A drilling rig's driver needs room for his feet ahead of the cab floor, and something firm under his two pedals. Measure from the floor's front edge and top surface. The well lies between two frame sides 475 mm apart, and is welded to them and to the floor. Both pedals are centred 148 mm ahead, 90 mm either side of the middle; each has a 12 mm base held by two M8 x 20 screws 110 mm apart across the rig, and hoses that leave downward from its middle. The pedals reach 193 mm ahead. The dash's front face stands 212 mm ahead, and its leg opening ends 498 mm up. Cables pass 243 mm ahead. A hard stamp on a pedal is 1 kN. Mud and water come from below. Sixty are made a year.

One bent sheet does both jobs: a floor for the pedals, and an upright to close the leg opening against spray.

I use 8 mm S235. An M8 x 20 screw has 8 mm left below the pedal's base, so the sheet is just thick enough to be its nut. As a strip 230 mm long and 475 mm between the sides, it bends with about 48 MPa under a 1 kN stamp in the middle.

The upright's rear face stands 226 mm ahead, 33 mm clear of the pedals, and its front face still clears the cables by 9 mm. It rises 528 mm, so it laps 30 mm above the opening in the dash. But it stands 14 mm ahead of the dash, and left empty that slot is open at the top along all 475 mm: water that runs down the dash's front drips through it into the well. Setting the upright against the dash would close it, but would leave the pedals only 19 mm to swing forward. So I fill the slot after painting with a strip of closed-cell neoprene, which stands oil from the valves above: 18 mm thick, 30 mm high and 480 mm long, glued in. The slot squeezes it by 4 mm, and its ends press on the frame sides. Its top lies level with the upright's, so the water runs off over the front.

A 40 mm hole under each pedal passes its hoses. The sheet is laser-cut with all its holes and bent once, and its top lies flush with the floor.

The model, in FreeCAD:

```python
"""Foot well. x runs forward from the steering hinge, y to the driver's left, z up from the ground; the floor's front edge is at x = 812, its top at z = 662."""

import FreeCAD as App
import Part
from FreeCAD import Vector
from math import sqrt

Z = Vector(0, 0, 1)
FRAME_Y = 250
FRAME_T = 25
FRAME_IN = FRAME_Y - FRAME_T / 2
FLOOR_Z = 650
DECK_T = 12
DASH_T = 8
KICK = (800, 800, 1130)
WELL_X = 1042
WELL_TOP = 1160
PEDAL = (960, -90)
BRAKE_PEDAL = (960, 90)
PEDAL_BOLTS = (-55, 55)


def drill(shape, d, starts, way, depth):
    return shape.cut([Part.makeCylinder(d / 2, depth, start, way) for start in starts])


FLOOR_TOP = FLOOR_Z + DECK_T


def make_foot_well():
    floor = FLOOR_TOP - DASH_T / 2
    front, top = KICK[0] + 12, WELL_TOP + 30
    inner = 1.5 * DASH_T
    outer = inner + DASH_T
    back = WELL_X + DASH_T / 2
    bottom = floor - DASH_T / 2
    cx, cz = back - outer, bottom + outer  # centre of the bend

    def point(x, z):
        return Vector(x, -FRAME_IN, z)

    def bend(r):
        return Part.Arc(point(cx, cz - r), point(cx + r / sqrt(2), cz - r / sqrt(2)), point(cx + r, cz)).toShape()

    # a neoprene strip, glued in after painting, fills the slot between its upright and the dash
    section = Part.Wire([
        Part.makeLine(point(front, bottom), point(cx, bottom)),
        bend(outer),
        Part.makeLine(point(back, cz), point(back, top)),
        Part.makeLine(point(back, top), point(back - DASH_T, top)),
        Part.makeLine(point(back - DASH_T, top), point(back - DASH_T, cz)),
        bend(inner),
        Part.makeLine(point(cx, FLOOR_TOP), point(front, FLOOR_TOP)),
        Part.makeLine(point(front, FLOOR_TOP), point(front, bottom)),
    ])
    p = Part.Face(section).extrude(Vector(0, 2 * FRAME_IN, 0))
    for d, spots in ((8, PEDAL_BOLTS), (40, (0,))):
        p = drill(p, d, [Vector(x, y + u, FLOOR_TOP) for x, y in (PEDAL, BRAKE_PEDAL) for u in spots], -Z, DASH_T)
    return p


result = make_foot_well()
Part.show(result)
```
